- Holds two servos and the speed controller in a UAV's rear fuselage, and ties the removable tail to the centre section.
- Datum: x aft from the aircraft's tip, y to the right, z up from the belly.
- Bay: 48 mm wide, floor z = 4, roof z = 24. From x = 299 to 444, rails at y = ±16.8 reach over the tray's edges at z = 5.7.
- Ahead of x = 299 the floor is this low only from y = 5.7 to 15.3. An M2 insert sits at x = 278.5, y = 10.5, top z = 4.2. Ahead of it a wall ends the room at x = 274.4.
- Tail ring: stops at x = 445; behind them its floor is at z = 4.2, 31 mm wide.
- Servos: 22.8 × 12.2 mm cases, ear screws 27.8 mm apart. Output axes at x = 326 and 360, z = 14.3, facing right; ears at y = −1 and −8.
- Speed controller: 28 × 14 × 5 mm, on edge near x = 292, in the air stream.
- Motor's cable connector: 14 × 11 × 5 mm, taped flat on the tray, its middle at x = 405, y = −8.
- Each servo can push or pull 25 N.
- Fuselage and tray lengths vary by several tenths.
- Annual need: 200.

The tray slides in blind from behind, so it is a flat 33 mm wide strip, 1.2 mm thick, with chamfered front corners. The fuselage's rails hold it down. PETG prints it flat in one piece, posts up.

Its shoulders stop at x = 445, and a 30 mm wide tab behind them is glued to the ring's floor. In front, a tongue 9 mm wide and 2.2 mm thick passes the opening; its bevelled tip rides up onto the seat. The screw slot there is 3.5 mm long, which takes up ±0.75 mm of printed length.

The servos lie on their sides, their ears screwed to posts 7.3 mm deep with 1.7 mm pilot holes, which take the 25 N. One post rises into a fence that keeps cables off the linkage. A 1.6 mm upright on the tongue carries the speed controller on edge. Low ribs stiffen the rear part.

CAD program (FreeCAD, mm):

```python
"""Servo tray. Carries both tail servos and the speed controller, ties the ring's foot to the centre fuselage, and slides out with the tail."""

import FreeCAD as App
import Part
from FreeCAD import Vector

SIDES = (-1, 1)  # left, right
FIT = 0.15  # a side, in glued and slid joints
PILOT = 1.7  # for 2.2 tapping screws
BOX = (25, 0, 25, 5, 3.5, 3.5)
BOOM = (25, 3, 25, 8.5, 8.5, 8.5)
TOP = BOX[2]
RING_X = 448
RING_WALL = 1.2
RING_PILOT_L = 3
SERVO_L, SERVO_W, SERVO_AX = 22.8, 12.2, 6
EARS_L = 32.3
EAR_PITCH = 27.8
SERVO_MID = SERVO_AX - SERVO_L / 2
TAIL_SERVO_Z = 14.3
ELEVATOR_SERVO_X, ELEVATOR_EAR_Y, RUDDER_SERVO_X, RUDDER_EAR_Y = 326, -1, 360, -8
TAIL_SERVOS = ((ELEVATOR_SERVO_X, ELEVATOR_EAR_Y), (RUDDER_SERVO_X, RUDDER_EAR_Y))
SERVO_TRAY_X, SERVO_TRAY_HALF, TRAY_T, POST_DEPTH = 299, 16.5, 1.2, 7.3
SERVO_TRAY_END = RING_X - RING_PILOT_L  # its shoulders stop on the ring's pilots
SERVO_TRAY_Z = BOOM[1] + RING_WALL
SERVO_DECK = SERVO_TRAY_Z + TRAY_T
TRAY_TAB_END, TRAY_TAB_HALF = 458, 15  # glued on the ring's floor
TONGUE_X, TONGUE_Y, TONGUE_HALF, TONGUE_T, TONGUE_TIP = 278.5, 10.5, 4.5, 2.2, 3.3  # its screw lies under the top cover
TONGUE_SLOT_L, TONGUE_SLOT_W = 3.5, 2.5  # takes up the printed lengths of tray and fuselage
ESC_X = 292
ESC_Z = 13.5
TAPE_L = 16
TAPE_W = 9


def block(x0, x1, y0, y1, z0, z1):
    corner = Vector(min(x0, x1), min(y0, y1), min(z0, z1))
    return Part.makeBox(abs(x1 - x0), abs(y1 - y0), abs(z1 - z0), corner)


def rounded_block(x, y, length, width, radius, z0, z1):
    box = block(x - length / 2, x + length / 2, y - width / 2, y + width / 2, z0, z1)
    return box.makeFillet(radius, [e for e in box.Edges if e.BoundBox.ZLength > (z1 - z0) / 2])


def prism(points, way):
    return Part.Face(Part.makePolygon(points + points[:1])).extrude(way)


def ear_screws(x):
    return [x - SERVO_MID + way * EAR_PITCH / 2 for way in SIDES]


solids = []
cuts = []

floor = [
    (SERVO_TRAY_X + 2, -SERVO_TRAY_HALF),
    (SERVO_TRAY_END, -SERVO_TRAY_HALF),
    (SERVO_TRAY_END, SERVO_TRAY_HALF),
    (SERVO_TRAY_X + 2, SERVO_TRAY_HALF),
    (SERVO_TRAY_X, SERVO_TRAY_HALF - 2),
    (SERVO_TRAY_X, -SERVO_TRAY_HALF + 2),
]
solids.append(prism([Vector(x, y, SERVO_TRAY_Z) for x, y in floor], Vector(0, 0, TRAY_T)))
for x, y, length, width in ((RUDDER_SERVO_X + 4, 8, 30, 11), (ELEVATOR_SERVO_X + 5, 8, 28, 11), (389, 0, 12, 22), (409, 7, 22, 10), (432, 0, 18, 24)):
    cuts.append(rounded_block(x, y, length, width, 2, SERVO_TRAY_Z, SERVO_DECK))
solids.append(block(SERVO_TRAY_END - 2, TRAY_TAB_END, -TRAY_TAB_HALF, TRAY_TAB_HALF, SERVO_TRAY_Z, SERVO_DECK))
for side, start in zip(SIDES, (380, 381)):
    solids.append(block(start, TRAY_TAB_END, side * (TRAY_TAB_HALF - TRAY_T), side * TRAY_TAB_HALF, SERVO_DECK, SERVO_DECK + 2.4))

tip, root, top = TONGUE_X - TONGUE_TIP, SERVO_TRAY_X + 3, SERVO_TRAY_Z + TONGUE_T
tongue = [(tip, top), (tip, SERVO_TRAY_Z + 1), (tip + 1, SERVO_TRAY_Z), (root, SERVO_TRAY_Z), (root, top)]
solids.append(prism([Vector(x, TONGUE_Y - TONGUE_HALF, z) for x, z in tongue], Vector(0, 2 * TONGUE_HALF, 0)))
reach = (TONGUE_SLOT_L - TONGUE_SLOT_W) / 2
slot = block(TONGUE_X - reach, TONGUE_X + reach, TONGUE_Y - TONGUE_SLOT_W / 2, TONGUE_Y + TONGUE_SLOT_W / 2, SERVO_TRAY_Z, top)
slot_ends = [Part.makeCylinder(TONGUE_SLOT_W / 2, TONGUE_T, Vector(TONGUE_X + way * reach, TONGUE_Y, SERVO_TRAY_Z)) for way in SIDES]
cuts.append(slot.multiFuse(slot_ends).removeSplitter())
solids.append(block(ESC_X - TAPE_L / 2 - 1, root, TONGUE_Y - TONGUE_HALF, TONGUE_Y - TONGUE_HALF + 1.6, top, ESC_Z + TAPE_W / 2))  # carries the speed controller

for x, y in TAIL_SERVOS:
    middle = x - SERVO_MID
    solids.append(block(middle - EARS_L / 2 - 0.5, middle + EARS_L / 2 + 0.5, y - POST_DEPTH, y, SERVO_DECK, TAIL_SERVO_Z + 3.5))
    if x == ELEVATOR_SERVO_X:  # a fence keeps the cables off the linkages
        solids.append(block(middle, middle + EARS_L / 2 + 0.5, y - 2.4, y, SERVO_DECK, TOP - 2))
    cuts.append(block(middle - SERVO_L / 2 - 0.25, middle + SERVO_L / 2 + 0.25, y - POST_DEPTH, y, TAIL_SERVO_Z - SERVO_W / 2 - FIT, TOP))
    for screw in ear_screws(x):
        cuts.append(Part.makeCylinder(PILOT / 2, POST_DEPTH, Vector(screw, y, TAIL_SERVO_Z), Vector(0, -1, 0)))

tray = solids[0].multiFuse(solids[1:]).removeSplitter()
result = tray.cut(cuts).removeSplitter()
Part.show(result)
```
